Carton dust settles on the 20 mm guide rods of our axis, and the rollers must not run over it. Please design the wiper that goes ahead of them and also keeps the rod oiled.

Datum: the rod's axis, measuring outward. The wiper slides in a straight duct that starts 11 mm from the axis and is 6.4 wide along the rod and 15.4 high. A coil spring, 5.5 outside and 4.5 inside, starts 62 mm out and presses the wiper onto the rod. Wiper and spring must hold together, since they are drawn out as one. Oil comes through the spring's middle. The roller touches the rod along two lines, 30 degrees above and below the horizontal.

Each axis takes eight: 4,000 a year, replaced at overhaul.

Felt both wipes and stores oil, and a flat outline in 6 mm strip drops out of a steel-rule die in one stroke, cheap enough to throw away at overhaul.

The piece is 15 high and 6 thick, which leaves 0.4 mm of play in the duct each way, so it follows the rod freely. Its front is cut to the rod's 10 mm radius. Over 15 mm of height this covers about 49 degrees above and below the horizontal, well past both of the roller's tracks at 30.

The back ends 62 mm from the rod's axis and gives the spring a flat face to push on. From it a tang, 3 wide and 6 long, reaches into the coils. At the strip's full 6 mm thickness it has to be squeezed into the 4.5 mm opening; that holds the spring on, and the tang soaks up the oil that arrives there.

CAD program (FreeCAD, mm):

```python
"""Felt. Oiled wiper; its tang is squeezed into the spring's end coils. The origin is on the rod's axis."""

import math

import FreeCAD as App
import Part
from FreeCAD import Vector

ROD_D = 20
ROLLER_TO_ROD = 41
FELT_T = 6
FELT_H = 15
FELT_BACK = 21
TANG_W = 3
TANG_L = 6

front = math.sqrt((ROD_D / 2) ** 2 - (FELT_H / 2) ** 2)  # where the rod's circle meets the long sides
back = ROLLER_TO_ROD + FELT_BACK

outline = Part.makePolygon([
    Vector(front, -FELT_H / 2, 0),
    Vector(back, -FELT_H / 2, 0),
    Vector(back, -TANG_W / 2, 0),
    Vector(back + TANG_L, -TANG_W / 2, 0),
    Vector(back + TANG_L, TANG_W / 2, 0),
    Vector(back, TANG_W / 2, 0),
    Vector(back, FELT_H / 2, 0),
    Vector(front, FELT_H / 2, 0),
])
rod_arc = Part.Arc(
    Vector(front, FELT_H / 2, 0),
    Vector(ROD_D / 2, 0, 0),
    Vector(front, -FELT_H / 2, 0),
).toShape()

felt = Part.Face(Part.Wire(outline.Edges + [rod_arc])).extrude(Vector(0, 0, FELT_T))

result = felt
Part.show(result)
```
